- Closes the inner side of a hollow polypropylene drive wheel on a robotic mower, so that grass doesn't pack into it.
- Datum: the flat end face of the wheel's rim, a ring from 220.4 to 227 mm diameter.
- A 40 mm hub turns with the wheel and passes through the middle.
- The wheel is hollow behind its six spokes and all round inside its rim. Water that gets in round the hub must run out again as the wheel turns.
- At least 10 mm is free inboard of the datum.
- It carries no drive torque, only knocks from stones and sticks, and must stay on for the wheel's life.
- Wet grass, mud, frost.
- 16,000 a year.

A joint that lasts as long as the wheel points to welding, and polypropylene welds to polypropylene. The part is an injection-moulded disc, 3 mm thick and 226.6 mm across, that covers the rim's end face.

A ridge 2.5 mm high stands just inside the rim and centres the disc for welding. The central hole is 54 mm, which leaves 7 mm round the hub, so nothing rubs. Water can enter there.

Six windows let it out again, 6 mm deep radially and 8 mm wide, one behind each spoke. Their outer edge is flush with the inside of the rim at 110.2 mm radius, so no lip holds water back, and each passes the bottom once a turn. They interrupt the ridge but leave the welding ring whole. The outer face is flat, with nothing for grass to catch on.

The part in build123d (millimetres):

```python
"""Wheel disc. The rim's end face, the datum, lies at z = 1; z runs into the wheel, and the disc's flat outer face is at z = -2."""

import math
from build123d import *

TYRE_R = 120
TREAD = 6.5
SPOKES = 6
WHEEL_DRAIN = (6, 8)  # radial depth and width of the windows in the inner disc


def slope(degrees):
    return math.tan(math.radians(degrees))


def square(x0, x1, y0, y1):
    return [(x0, y0), (x1, y0), (x1, y1), (x0, y1)]


def turned(profile):
    return Solid.revolve(Face(Wire.make_polygon([(r, 0, z) for r, z in profile])), 360, Axis.Z)


def corners(points):
    """For each corner of a flat outline: the corner, the way that it moves when the outline grows by 1, and the sides' ways."""
    ps = [Vector(p[0], p[1]) for p in points]
    hand = math.copysign(1, sum(a.cross(b).Z for a, b in zip(ps, ps[1:] + ps[:1])))
    for before, p, after in zip(ps[-1:] + ps[:-1], ps, ps[1:] + ps[:1]):
        a, b = (p - before).normalized(), (after - p).normalized()
        yield p, Vector(a.Y + b.Y, -a.X - b.X) * hand / (1 + a.dot(b)), a, b, math.copysign(1, a.cross(b).Z * hand)


def outline(points, z, radius=0, grow=0):
    """A closed wire at height z, grown all round, with rounded corners."""
    if not radius:
        return Wire.make_polygon([p + out * grow + Vector(0, 0, z) for p, out, *_ in corners(points)])
    arcs = []
    for p, out, a, b, convex in corners(points):
        p, r, half = p + out * grow + Vector(0, 0, z), max(radius + convex * grow, 0.4), math.acos(a.dot(b)) / 2
        arcs.append((p - a * r * math.tan(half), p + (b - a).normalized() * r * (1 / math.cos(half) - 1), p + b * r * math.tan(half)))
    return Wire([e for arc, after in zip(arcs, arcs[1:] + arcs[:1]) for e in (Edge.make_three_point_arc(*arc), Edge.make_line(arc[2], after[0]))])


def block(points, z0, z1, radius=0, grow=0, draft=0):
    """An outline drawn from z0 to z1; it narrows on the way by the draft."""
    start = outline(points, z0, radius, grow)
    if not draft:
        return Solid.extrude(Face(start), (0, 0, z1 - z0))
    return Solid.make_loft([start, outline(points, z1, radius, grow - slope(draft) * abs(z1 - z0))], ruled=True)


def spun(shape, count, start=0):
    return [shape.rotate(Axis.Z, start + k * 360 / count) for k in range(count)]


edge, (depth, width) = TYRE_R - TREAD - 0.2, WHEEL_DRAIN
drain = square(edge - 3.1 - depth, edge - 3.1, -width / 2, width / 2)
with BuildPart() as disc:  # closes the wheel's inner face
    add(turned([(27.1, -2), (edge - 0.04, -2), (edge, 1), (edge - 3.3, 1), (edge - 3.4, 3.5), (edge - 5.2, 3.5), (edge - 5.4, 1), (27, 1)]))
    # a window behind each spoke, flush with the inside of the rim, drains the hollow wheel
    add([window for z in (-2, 3.5) for window in spun(block(drain, 1, z, draft=-2), SPOKES, 180 / SPOKES)], mode=Mode.SUBTRACT)

result = disc.part
```
